- Carries a crawler's right-hand oil connections and shields them and their hoses from stumps ahead and below.
- Datum: right sprocket axle at the track's middle; y forward, z up. The ground is at z −177.
- Side frame: face 75 inboard. Motor plate: front edge at y 214, 75 to 90 inboard. Crossbeam: front face at y 352, z 2 to 82.
- Hoses leave the drive housing at y 208, about 116 inboard, z −52 to 12.
- They end in three bulkhead elbows, two M16 and one M14, pointing up. Shank 30, leg 24, hose nut reaching 13 below the leg's end. Elbows must go in with hoses attached.
- The host's hoses come from above, just ahead of the crossbeam.
- Load: half the payload, 9.8 kN, on the front.
- 200 a year.

One strip of 6 mm S235 makes floor, nose and port plate in three bends of 45°, 90° and 45°. The wedge lets the machine ride over a stump that a flat front would catch. The side toward the machine's middle stays open for fitting the elbows.

The height follows from that. An elbow must drop 30 to enter its hole and needs 24 + 13 below the plate, 67 in all. At 80 outside there are 68 inside. The floor then lies 115 above ground.

Holes of 17, 17 and 15 stand 97, 129 and 159 inboard, far enough apart for the lock nuts. The guard is 105 wide at the ports, and its floor keeps that width back to y 214. A floor that narrows to 63 toward the housing would leave the drain hose open to stumps from below: on its way to the elbow at 159 it would lie beyond the floor's edge from about y 250 to 318, by up to 28. At full width the edge lies 180 inboard, 14 past the hose.

The edges butt on frame, motor plate and crossbeam for welding. I estimate 135 MPa at 9.8 kN, to be tested.

CAD program (build123d, mm):

```python
"""Port guard right."""

import math
from build123d import *

FRAME_W = 150
BEAM_W = 100
BEAM_Y = (302, 798)
HOUSING_FRONT = 208
MOTOR_PLATE_LAND = 6
GUARD_T, GUARD_BEND_R, GUARD_TOP, GUARD_BOTTOM, GUARD_NOSE_Y = 6, 6, 18, -62, 402  # its floor leaves room to lift the elbows in
GUARD_REAR, GUARD_ROOT = HOUSING_FRONT + MOTOR_PLATE_LAND, BEAM_Y[0] + BEAM_W / 2  # it butts on the motor plate and on the beam
GUARD_OUT = -180  # the floor reaches this far all the way back, to cover the drain hose from below
PORT_Y, PORT_FACE, PORT_PLAY = 374, GUARD_TOP - GUARD_T, 1
HOSES = [(-15, (-113, -18), -97, 17, 16), (-51, (-118, -39), -129, 17, 16), (15, (-121, -1), -159, 13, 14)]


def eased(points):
    """An outline whose corners may carry ("C", chamfer) or ("R", radius), as (point, centre of the arc that ends there or None)."""
    steps = []
    for k, p in enumerate(points):
        here = Vector(*p[:2])
        if len(p) == 2:
            steps.append((here, None))
            continue
        back, on = ((Vector(*points[(k + way) % len(points)][:2]) - here).normalized() for way in (-1, 1))
        half = math.acos(back.dot(on)) / 2
        reach = p[3] if p[2] == "C" else p[3] / math.tan(half)
        centre = None if p[2] == "C" else here + (back + on).normalized() * (p[3] / math.sin(half))
        steps += [(here + back * reach, None), (here + on * reach, centre)]
    return steps


def outline(points, plane=Plane.XY):
    """The face inside such an outline."""
    steps = eased(points)
    with BuildSketch(plane) as face:
        with BuildLine():
            for (start, _), (end, centre) in zip(steps[-1:] + steps, steps):
                if centre is not None:
                    ThreePointArc(start, centre + ((start + end) / 2 - centre).normalized() * (end - centre).length, end)
                elif (end - start).length > 1e-6:
                    Line(start, end)
        make_face()
    return face.sketch


UP = (Align.CENTER, Align.CENTER, Align.MIN)


def guard_side(inward):
    """The guard's outer face seen from the side, or one that lies `inward` of it, as (forward, up)."""
    top, bottom, r = GUARD_TOP - inward, GUARD_BOTTOM + inward, GUARD_BEND_R + GUARD_T - inward
    nose = GUARD_NOSE_Y - inward * math.tan(math.radians(22.5))
    return [(GUARD_REAR, bottom), (nose, bottom, "R", r), (nose + (top - bottom) / 2, (top + bottom) / 2, "R", r), (nose, top, "R", r), (GUARD_ROOT, top)]


def guard_plan(end):
    """The guard seen from above, up to `end`, as (out, forward); its floor keeps its full width back to the motor plate."""
    return outline([(-FRAME_W / 2, GUARD_REAR), (-FRAME_W / 2, end), (GUARD_OUT, end), (GUARD_OUT, GUARD_REAR, "R", 12)])


side = 1

with BuildPart() as guard:
    extrude(outline(guard_side(0) + guard_side(GUARD_T)[::-1], Plane.YZ), amount=-GUARD_OUT, dir=(-1, 0, 0))
    extrude(guard_plan(GUARD_NOSE_Y + GUARD_TOP - GUARD_BOTTOM), amount=-GUARD_BOTTOM, both=True, mode=Mode.INTERSECT)
    for *_, port, _, thread in HOSES:
        with Locations((port, PORT_Y, PORT_FACE)):
            Cylinder((thread + PORT_PLAY) / 2, GUARD_T, align=UP, mode=Mode.SUBTRACT)
    if side < 0:
        mirror(about=Plane.YZ, mode=Mode.REPLACE)

result = guard.part
```
